The spine of a carrying frame stands on a bracket, and this plate spreads the bracket's load into a soft hip belt. The datum is the middle of the four belt bolts.

- Belt: four M6 bolts at ±40 across and ±26 up. Their nuts bear on the rear, and 12 mm sleeves stand on the front.
- Bracket: a foot on the rear, 30 mm wide up to 3 above the datum and 40 mm wide from there up, with four M5 threads at ±9 across, 18 above the datum and 27 below.
- The belt's cloth lies flat on the front, so nothing may stand out there.
- Loads: 210 N down and 360 N rearward together, at a pivot 22 mm behind the plate's rear face and 47 above the datum; and 44 N m in the plate's own plane.
- Sweat and sand.
- Needed: 500 a year.

Screw heads settle the thickness. The M5 screws must sit flush under the cloth, and their 90° countersinks, 11.2 mm across, go 2.85 mm deep. A 3 mm plate would leave 0.15 mm under them, while 5 mm leaves 2.15.

Strength then follows. The load at the pivot tips the plate with about 22 N m, or 210 N at each belt bolt, and the straight pull adds 90 N. The bracket pulls on the plate through its M5 screws, so the plate bends over the 31 mm from screw to bolt. On half the plate's height, less the countersunk hole, that gives some 80 MPa, about a third of what 6061-T6 bears before it yields. The 44 N m acts in the plate's plane, where it is stiffest.

The outline runs 10 mm outside the belt bolts, which makes it 100 × 72, with 8 mm corners to spare the cloth. It is laser-cut from 6061-T6, then drilled and countersunk in a jig. Tumbling takes off the burrs, and anodising keeps sweat from it.

The model, in OpenSCAD:

```openscad
// Belt plate: x across, y up, the front face at z = 0. The datum, the middle of the belt bolts, is at y = 53.

$fn = 96;
eps = 0.01;

FOOT_HOLES = [for (x = [-9, 9], z = [26, 71]) [x, z]];
BELT_PLATE_T = 5;
BELT_PLATE_R = 8;
BELT_PLATE_EDGE = 10;
BOLT_PITCH = 52;
BELT_BOLT_X = 40;
BELT_BOLT_Z = 53;
M5_CLEAR = 5.5;
M6_CLEAR = 6.6;
M5_SINK = 11.2;

SIDES = [-1, 1];
BELT_BOLTS = [for (x = SIDES, z = SIDES) [x * BELT_BOLT_X, BELT_BOLT_Z + z * BOLT_PITCH / 2]];
BELT_PLATE = [2 * (BELT_BOLT_X + BELT_PLATE_EDGE), BOLT_PITCH + 2 * BELT_PLATE_EDGE];

module outline(size, r) {
    offset(r = r)
        offset(delta = -r)
            square(size, center = true);
}

// A through hole with a 90 degree countersink at z = 0
module countersunk_hole(d, sink, depth) {
    rotate_extrude()
        polygon([
            [0, -depth - eps],
            [d / 2, -depth - eps],
            [d / 2, -(sink - d) / 2],
            [sink / 2 + eps, eps],
            [0, eps]
        ]);
}

difference() {
    translate([0, 0, -BELT_PLATE_T])
        linear_extrude(height = BELT_PLATE_T)
            difference() {
                translate([0, BELT_BOLT_Z])
                    outline(BELT_PLATE, BELT_PLATE_R);
                for (p = BELT_BOLTS)
                    translate(p)
                        circle(d = M6_CLEAR);
            }
    for (p = FOOT_HOLES)
        translate([p[0], p[1], 0])
            countersunk_hole(M5_CLEAR, M5_SINK, BELT_PLATE_T);
}
```
